- Turns the steered drive wheel of a 1 t driverless truck.
- Meshes with a ring gear of module 3, 105 teeth, 20° pressure angle and 30 mm face, 189 mm between centres.
- Sits on a reducer's shaft of 22 mm with a 6 × 6 × 28 key. The shaft's shoulder lies 3 mm above the ring's upper face and its end 1 mm below the lower face. An M8 screw and a washer clamp the pinion from below.
- Torque at the ring: 230 N m rated, 500 N m peak, in both directions, at up to 60°/s.
- The wheel's direction is measured at the motor, so play in the mesh matters.
- Open to floor dust, greased. 200 a year.

Centre distance and module leave one answer: 2 × 189 / 3 − 105 = 21 teeth, a ratio of 5. That is above the 17 at which a standard tooth starts to be undercut.

At 500 N m the tooth force is 500 / 0.1575 = 3.2 kN. Over the ring's 30 mm face that bends the pinion's teeth with about 110 MPa. Each pinion tooth meets the ring five times as often as a ring tooth meets it, in dust, so the material is 16MnCr5, hobbed, case-hardened and ground. Grinding also keeps the tooth thinning to 0.15 mm, for little play.

The pinion is 35 mm long and overlaps the ring by 2 mm below and 3 mm above, so small height errors cost no contact. It ends 1 mm beyond the shaft, which lets the washer clamp it against the shoulder. About 14 mm of steel remains between keyway and tooth root.

The part in CadQuery (millimetres):

```python
"""Steering pinion."""

import math
import cadquery as cq

KEYS = {14: (5, 5, 3, 2.3), 19: (6, 6, 3.5, 2.8), 22: (6, 6, 3.5, 2.8), 25: (8, 7, 4, 3.3), 35: (10, 8, 5, 3.3), 40: (12, 8, 5, 3.3)}  # DIN 6885: width, height, depth in shaft and hub
DRIVE_D = 250
DRIVE_Z = DRIVE_D / 2
BACKLASH = 0.15
CASE_PAD = 306
RING_MODULE = 3
STEER_TEETH = 21
RING_T = 30
RING_SEAT = 25
RING_Z = DRIVE_Z + CASE_PAD
SLEW_B = 35
SLEW_Z = RING_Z + RING_SEAT
SPACER_T = 6
DECK_SEAT = (220, 1)
DECK_Z = SLEW_Z + SLEW_B + SPACER_T - DECK_SEAT[1]
DECK_T = 20
DECK_TOP = DECK_Z + DECK_T


def involute(plane, module, teeth):
    """Outline of a 20 degree spur gear, with a tooth on +x."""
    pitch = module * teeth / 2
    base, tip, root = pitch * math.cos(math.radians(20)), pitch + module, pitch - 1.25 * module
    roll = lambda r: math.tan(math.acos(min(base / r, 1))) - math.acos(min(base / r, 1))
    half = lambda r: (math.pi * module / 2 - BACKLASH) / (2 * pitch) + roll(pitch) - roll(r)
    foot = max(base, root + 0.4 * module)
    middle = (foot + tip) / 2
    step = 2 * math.pi / teeth
    spot = lambda r, angle: (r * math.cos(angle), r * math.sin(angle))
    wire = plane.moveTo(*spot(foot, -half(foot)))
    for k in range(teeth):
        turn = k * step
        wire = (
            wire.threePointArc(spot(middle, turn - half(middle)), spot(tip, turn - half(tip)))
            .threePointArc(spot(tip, turn), spot(tip, turn + half(tip)))
            .threePointArc(spot(middle, turn + half(middle)), spot(foot, turn + half(foot)))
            .lineTo(*spot(root, turn + half(foot) + 0.12 * module / root))
            .lineTo(*spot(root, turn + step - half(foot) - 0.12 * module / root))
        )
        if k < teeth - 1:
            wire = wire.lineTo(*spot(foot, turn + step - half(foot)))
    return wire.close()


STEER_FACE = (RING_Z - 2 - DECK_TOP, RING_Z + RING_T + 3 - DECK_TOP)  # the pinion's two faces, from the motor's flange
module = RING_MODULE
teeth = STEER_TEETH
face = STEER_FACE
bore = 22

width, _, _, depth = KEYS[bore]
height = face[1] - face[0]
base_plane = cq.Workplane("XY", origin=(0, 0, face[0]))

gear = involute(base_plane, module, teeth).extrude(height)
gear = gear.cut(cq.Workplane("XY", origin=(0, 0, face[0])).circle(bore / 2).extrude(height))
gear = gear.edges(cq.selectors.BoxSelector((-1, -1, face[0] - 1), (1, 1, face[1] + 1))).chamfer(0.6)

keyway = cq.Workplane("XY", origin=(0, 0, face[0])).box(bore / 2 + depth, width, height, centered=(False, True, False))

result = gear.cut(keyway)
```
